The calf of a dummy's left leg, made as the rear half of a two-piece skin. Datum: the knee's pin; heights are measured down the shin.

- The bone is a 30 mm tube on the shin's axis, free for clamping from 70 to 329 mm down. The skin may neither slide nor turn on it, and the tube should not be weakened against fore-and-aft bending.
- The front half meets this one in the plane of the axis and can hold threads.
- The knee bends to 93° at its stop. Behind it, the thigh's skin ends on a plane that starts 21 mm above the pin and slopes up at 51° toward the rear. At least 25 mm must stay open for a finger.
- The ankle's skin begins 306 mm down, 88 wide and 85 deep.
- Calf width between 130 and 170 mm.
- It carries only trousers. Ten a year.

The knee's stop decides the upper edge. I mirror the thigh's: from 21 mm below the pin, the edge slopes down at 51°. Each plane then passes 21 × cos 51° = 13 mm from the pin. At 93° of bend they still open outward by 9°, so 26 mm or more stays free.

Two saddles, 110 and 257 mm down, sit on the tube. Beside each, an M4 screw on either side draws the halves together, with 0.4 mm left at the seam so that they clamp the tube and not each other. A 4 mm dowel through the tube at the lower saddle fixes height and angle. It runs sideways, on the neutral axis of fore-and-aft bending, where its hole costs the tube least.

The wall is 3 mm, and the calf is about 150 wide. Laser-sintered PA12 gives skin, saddles and screw posts in one piece, used as it comes from blasting.

CAD program (build123d, mm):

```python
"""Left shin rear."""

import math
from bisect import bisect
from collections import namedtuple
from functools import cache
from itertools import accumulate
from build123d import *

WALL = 3
SEAM = 0.4  # between the front and rear halves of a shell
SHIN_ROWS = ((-305, -42, 46, -42, 43, 2.3), (-275, -39, 43, -40, 43, 2.3), (-241, -39, 42, -41, 47, 2.3), (-205, -44, 46, -45, 55, 2.3), (-167, -54, 55, -51, 67, 2.3),
             (-125, -68, 67, -58, 78, 2.3), (-87, -74, 74, -65, 80, 2.4), (-50, -74, 75, -71, 73, 2.4), (-8, -71, 74, -72, 62, 2.5))
KNEE_GAP, KNEE_RAKE = 21, 51  # behind the knee both edges slope away from the pin, and stay a finger's 25 apart at the stop
KNEE_REAR = ((0, KNEE_GAP), (100, KNEE_GAP + 100 * math.tan(math.radians(KNEE_RAKE))))
KNEE_EDGE_BELOW = ((-100, -27), (-60, -20), *((y, -z) for y, z in KNEE_REAR))
SHIN_GROOVES, GROOVE_W, GROOVE_DEEP = range(-158, -357, -22), 3, 1.2  # the last three lie on the ankle
SHIN_VENTS, SHIN_VENT_D = ((46, -46, -122), (38, -32, -191)), 8
CLEAR_4 = 4.5
INSERT_L, INSERT_OVER, INSERT_LEAD = {3: 6, 4: 8, 5: 10, 8: 8}, 1, 0.3  # length by thread; the hole's diameter over the thread's, and its start ahead of the insert
COVER_SCREW = (4, 16)
SHELL_POST = 14
WELL = 9
WELL_FLOOR = 6
LEG_TUBE = 30
Saddles = namedtuple("Saddles", "heights screw_x dowel")
SHIN_SADDLES = Saddles((-110, -257), 23, 35)


def faired(rows, count=240):
    """Rows at fine steps, on curves that pass through the given ones without overshooting them."""
    steps = [math.hypot(b[0] - a[0], max(abs(v - u) for u, v in zip(a[1:5], b[1:5]))) for a, b in zip(rows, rows[1:])]
    rates = [[(v - u) / h for u, v in zip(a, b)] for a, b, h in zip(rows, rows[1:], steps)]
    slopes = [rates[0], *([2 * p * q / (p + q) if p * q > 0 else 0 for p, q in zip(a, b)] for a, b in zip(rates, rates[1:])), rates[-1]]
    run, fine = [0, *accumulate(steps)], []
    for i in range(count + 1):
        s = run[-1] * i / count
        k = min(bisect(run, s), len(steps)) - 1
        h, t = steps[k], (s - run[k]) / steps[k]
        fine.append([(1 + 2 * t) * (1 - t) ** 2 * a + t * (1 - t) ** 2 * h * p + t * t * (3 - 2 * t) * b + t * t * (t - 1) * h * q
                     for a, b, p, q in zip(rows[k], rows[k + 1], slopes[k], slopes[k + 1])])
    return fine


def hollowed(fine, wall, shut):
    """The rows of the room inside a wall. It stops short of an end that is shut, and runs out past an open one."""
    room = []
    for row in fine:
        if shut[0] and row[0] < fine[0][0] + wall or shut[1] and row[0] > fine[-1][0] - wall:
            continue
        near = [(other, math.sqrt(wall**2 - (other[0] - row[0]) ** 2)) for other in fine if abs(other[0] - row[0]) < wall]
        room.append([row[0], *(way * max(way * other[k] + thick for other, thick in near) for k, way in ((1, 1), (2, -1), (3, 1), (4, -1))), *row[5:]])
    for end, way in ((0, -1), (-1, 1)):
        room[end][0] += 0 if shut[end] else way
    return room


def evenly(points, count, gap):
    """So many points at even steps along a run of points."""
    run = [0, *accumulate(gap(a, b) for a, b in zip(points, points[1:]))]
    for i in range(count):
        s = run[-1] * i / (count - 1)
        k = min(bisect(run, s), len(points) - 1) - 1
        yield [u + (v - u) * (s - run[k]) / (run[k + 1] - run[k]) for u, v in zip(points[k], points[k + 1])]


def section(z, x0, x1, y0, y1, fullness, mid, knots=6):
    """A closed outline at height z that is widest at y = mid: an ellipse at fullness 2."""
    points = []
    for quarter in range(4):
        turns = [(quarter + k / 60) * math.pi / 2 for k in range(61)]
        arc = [((x0 + x1) / 2 + (x1 - x0) / 2 * math.copysign(abs(math.cos(t)) ** (2 / fullness), math.cos(t)),
                mid + ((y1 if quarter < 2 else y0) - mid) * abs(math.sin(t)) ** (2 / fullness), z) for t in turns]
        points += list(evenly(arc, knots + 1, math.dist))[:-1]
    points = points[knots + 2:] + points[:knots + 2]
    return Wire([Edge.make_spline([Vector(*p) for p in points], periodic=True, parameters=list(range(len(points) + 1)))])


@cache
def skin(rows, wall=0, shut=(False, False), sections=24):
    """The smooth solid through a table of rows, or with wall, the room inside it."""
    rows = [(r[0], -r[1], *r[1:]) if len(r) == 5 else r for r in rows]
    fine = faired([(*r, 0)[:7] for r in rows])
    fine = hollowed(fine, wall, shut) if wall else fine
    stations = evenly(fine, sections, lambda a, b: math.hypot(b[0] - a[0], max(abs(v - u) for u, v in zip(a[1:5], b[1:5]))))
    return Solid.make_loft([section(*row) for row in stations])


HERE, CUT = Location(), Mode.SUBTRACT
FAR = 300
X = Vector(1, 0, 0)
Y = Vector(0, 1, 0)


def facing(spot, way, across=None):
    return Plane(spot, x_dir=across, z_dir=way).location


def rod(start, end, d, mode=Mode.ADD, at=HERE):
    """A round bar, or a plain hole, from point to point."""
    along = Vector(end) - Vector(start)
    add(at * Solid.make_cylinder(d / 2, along.length, Plane(start, z_dir=along)), mode=mode)


def block(xs, ys, zs, r=0, mode=Mode.ADD, at=HERE):
    """A box between limits, its upright edges rounded to r."""
    low, high = (Vector(*(pick(v) for v in (xs, ys, zs))) for pick in (min, max))
    box = Solid.make_box(*(high - low), Plane(low))
    add(at * (box.fillet(r, box.edges().filter_by(Axis.Z)) if r else box), mode=mode)


def both(size):
    return -size, size


def outline(points, curve=()):
    """A flat face: a smooth curve, if there is one, closed by straight lines through the points."""
    if not curve:
        return Face(Wire.make_polygon([Vector(*p) for p in points]))
    corners = [Vector(*p) for p in (curve[-1], *points, curve[0])]
    return Face(Wire([Edge.make_spline([Vector(*p) for p in curve]), *(Edge.make_line(a, b) for a, b in zip(corners, corners[1:]))]))


def prism(face, plane, start, end, mode=Mode.ADD, at=HERE):
    """A flat face drawn on a plane, and extruded between two distances from it."""
    plane = Plane(at * plane.offset(start).location)
    extrude(plane * face, end - start, dir=plane.z_dir, mode=mode)


def grooves(lines, below):
    """Shallow grooves in the front of a shell, along lines of (x, z), down to a surface under its skin."""
    with BuildSketch(mode=Mode.PRIVATE) as strips:
        for a, b in (pair for line in lines for pair in zip(line, line[1:])):
            with Locations((Vector(a) + Vector(b)) / 2):
                SlotCenterToCenter(math.dist(a, b), GROOVE_W, rotation=math.degrees(math.atan2(b[1] - a[1], b[0] - a[0])))
    with BuildPart(mode=Mode.PRIVATE) as cut:
        prism(strips.sketch, Plane.XZ, 8, FAR)
        add(below, mode=CUT)
    add(cut.part, mode=CUT)


def across(heights):
    return [((-100, z), (100, z)) for z in heights]


def keep_half(front):
    block(both(FAR), (-SEAM / 2, FAR) if front else (SEAM / 2, -FAR), both(3 * FAR), mode=CUT)


Fixing = namedtuple("Fixing", "seat screw grip")
Insert = namedtuple("Insert", "mouth size reach")


def inserts_for(fixings):
    return [Insert(seat * Pos(0, 0, -grip), size, length - grip) for seat, (size, length), grip in fixings]


def insert_holes(inserts):
    """Printed to size, and 1 deeper than insert and screw."""
    for mouth, size, reach in inserts:
        rod((0, 0, INSERT_LEAD), (0, 0, -max(INSERT_L[size], reach) - 1), size + INSERT_OVER, CUT, mouth)


def limb_fixings(saddles):
    return [Fixing(facing((x, WELL_FLOOR, z), Y), COVER_SCREW, WELL_FLOOR + SEAM / 2) for z in saddles.heights for x in both(saddles.screw_x)]


def limb_shell(rows, tube_d, saddles, sections, wall=WALL):
    """Both halves in one: each has two saddles on the tube, and screws from behind draw them together."""
    fixings, low, reach = limb_fixings(saddles), saddles.heights[1], saddles.dowel / 2 + 1
    with BuildPart() as shell:
        add(skin(rows, sections=sections))
        with BuildPart(mode=CUT):
            add(skin(rows, wall, sections=sections))
            for z in saddles.heights:
                for x in (0, *both(saddles.screw_x)):
                    rod((x, -FAR / 2, z), (x, FAR / 2, z), SHELL_POST, CUT)
                rod((0, 0, z - SHELL_POST / 2 - 1), (0, 0, z + SHELL_POST / 2 + 1), tube_d + 2 * wall, CUT)
        for z in saddles.heights:
            rod((0, 0, z - SHELL_POST), (0, 0, z + SHELL_POST), tube_d, CUT)
        rod((-reach, 0, low), (reach, 0, low), CLEAR_4, CUT)
        for fixing in fixings:
            rod((0, 0, 0), (0, 0, FAR / 2), WELL, CUT, fixing.seat)
            rod((0, 0, 0), (0, 0, -WELL_FLOOR), CLEAR_4, CUT, fixing.seat)
        insert_holes(inserts_for(fixings))
    return shell.part


@cache
def shin_half(front):
    with BuildPart() as half:
        add(limb_shell(SHIN_ROWS, LEG_TUBE, SHIN_SADDLES, 20))
        keep_half(front)
        prism(outline([*KNEE_EDGE_BELOW, (100, 50), (-100, 50)]), Plane.YZ, *both(FAR), CUT)
        if front:
            grooves(across(z for z in SHIN_GROOVES if z > SHIN_ROWS[0][0]), skin(SHIN_ROWS, GROOVE_DEEP, sections=20))
            for vent in SHIN_VENTS:
                rod(*(Vector(vent) + (X - Y) * reach for reach in both(8)), SHIN_VENT_D, CUT)
    return half.part


result = shin_half(False)
```
